Needed: a soft mount that keeps rotor vibration out of a drone's autopilot and sets its heading. 120 a year.
- The autopilot is a 75 g box with a flat base of 72 × 44 mm. Its centre is the datum.
- Below it is a flat aluminium tray. Two button-head screws stand there, 5.7 mm across and 1.65 mm high, at 24 mm left and right and 12 mm ahead of the datum.
- The box must point along the aircraft within half a degree, without a measuring tool.
- The box must not touch the screw heads.
- It stays inside the fuselage, in moist cooling air.
- The rotors have two blades and turn at up to 6,290 rpm.

The two screw heads are already there, so they can do the aligning. A 3 mm sheet of closed-cell foam gets two 5.3 mm holes that stretch over them. Heads of this size may measure as little as 5.4 mm. In 5.8 mm holes they would have 0.4 mm of play over a 48 mm spacing, and the pad could turn by almost 0.5°, which leaves nothing for the sticking. At 5.3 mm the foam grips every head.

Its outline is exactly the autopilot's, 72 × 44 mm, so the fitter sticks the box on flush with the edges and the heading is set. Adhesive tape holds every joint.

A 32 × 24 mm window takes about a quarter out of the pad, where it carries nothing. The four squares that carry the box are cut from the piece that falls out. The foam left is 10 to 20 mm wide, enough for the tape. The heads end 4.35 mm below the box. Laser cutting holds the holes' size and needs no die.

The rotors shake the tray at up to 105 Hz, and their blades at up to 210 Hz. A plain pad wouldn't keep that out. Soft foam of 0.1 MPa and the air shut in the window would make about 115 N/mm under 75 g. The box would swing at about 200 Hz, and be shielded only from what lies above 280 Hz. So four 8 mm squares of the same 3 mm foam lie between pad and box, one at each corner and flush with the edges. Their corners are rounded like the pad's. The box stands on 225 mm² through 6 mm of foam, about 3.8 N/mm; it swings at about 36 Hz and is shielded from about 50 Hz up. If the foam is twice as stiff when shaken, these become 50 and 71 Hz, still below the 105 Hz of full speed. But rotors turn slower in hover: below about 4,300 rpm their own shake would then reach the box unweakened, and near 3,000 rpm it would grow. Only that of the blades, at twice the rate, would stay out. The foam must therefore be one that 25 kPa squeezes by a quarter, and that stiffens little when shaken.

The squares also yield sideways: a lead that pulls with 0.4 N at one end of the box turns it by about half a degree. The leads must therefore leave it in slack loops.

CAD program (build123d, mm):

```python
"""Autopilot damper. Two screw heads on the tray set its heading; the autopilot is stuck on four soft squares, flush with its edges."""

from build123d import *

Z = Vector(0, 0, 1)
CUT = Mode.SUBTRACT
PAD = 3
SQUARE = 8  # four of these carry the autopilot
TRAY_Z = 255
TRAY_BEAMS = (546, 800, 983)
TRAY_SCREW_XS = (24, 24, 41)
POWER_TRAY_Z = 252.6
AUTOPILOT = (72, 44, 24)
AUTOPILOT_Y = 812


def at(point, axis=Z):
    """A place whose z points along axis."""
    return Location(Plane(point, z_dir=axis))


def within(frames, places):
    return [frame * place for frame in frames for place in places]


def peg(d, z0, z1):
    return Solid.make_cylinder(d / 2, z1 - z0, Plane((0, 0, z0)))


def bore(places, d, z0, z1):
    """Holes from z0 to z1 along each place's z."""
    add([place * peg(d, z0, z1) for place in places], mode=CUT)


TRAY_SEATS = [at((s * x, y, z)) for x, y, z in zip(TRAY_SCREW_XS, TRAY_BEAMS, (POWER_TRAY_Z, TRAY_Z, TRAY_Z)) for s in (-1, 1)]


def flat(places):
    return [Pos(place.position.X, place.position.Y, 0) for place in places]


with BuildPart() as pad:
    with BuildSketch():
        RectangleRounded(*AUTOPILOT[:2], 3)
        RectangleRounded(AUTOPILOT[0] - 40, AUTOPILOT[1] - 20, 4, mode=CUT)
    extrude(amount=PAD)
    bore(within([Pos(0, -AUTOPILOT_Y, 0)], flat(TRAY_SEATS[2:4])), 5.3, -1, PAD + 1)  # grips heads of 5.4 to 5.7
    with BuildSketch(Plane.XY.offset(PAD)):
        with GridLocations(AUTOPILOT[0] - SQUARE, AUTOPILOT[1] - SQUARE, 2, 2):
            RectangleRounded(SQUARE, SQUARE, 3)
    extrude(amount=PAD)  # cut from the same sheet and stuck on

result = pad.part
```
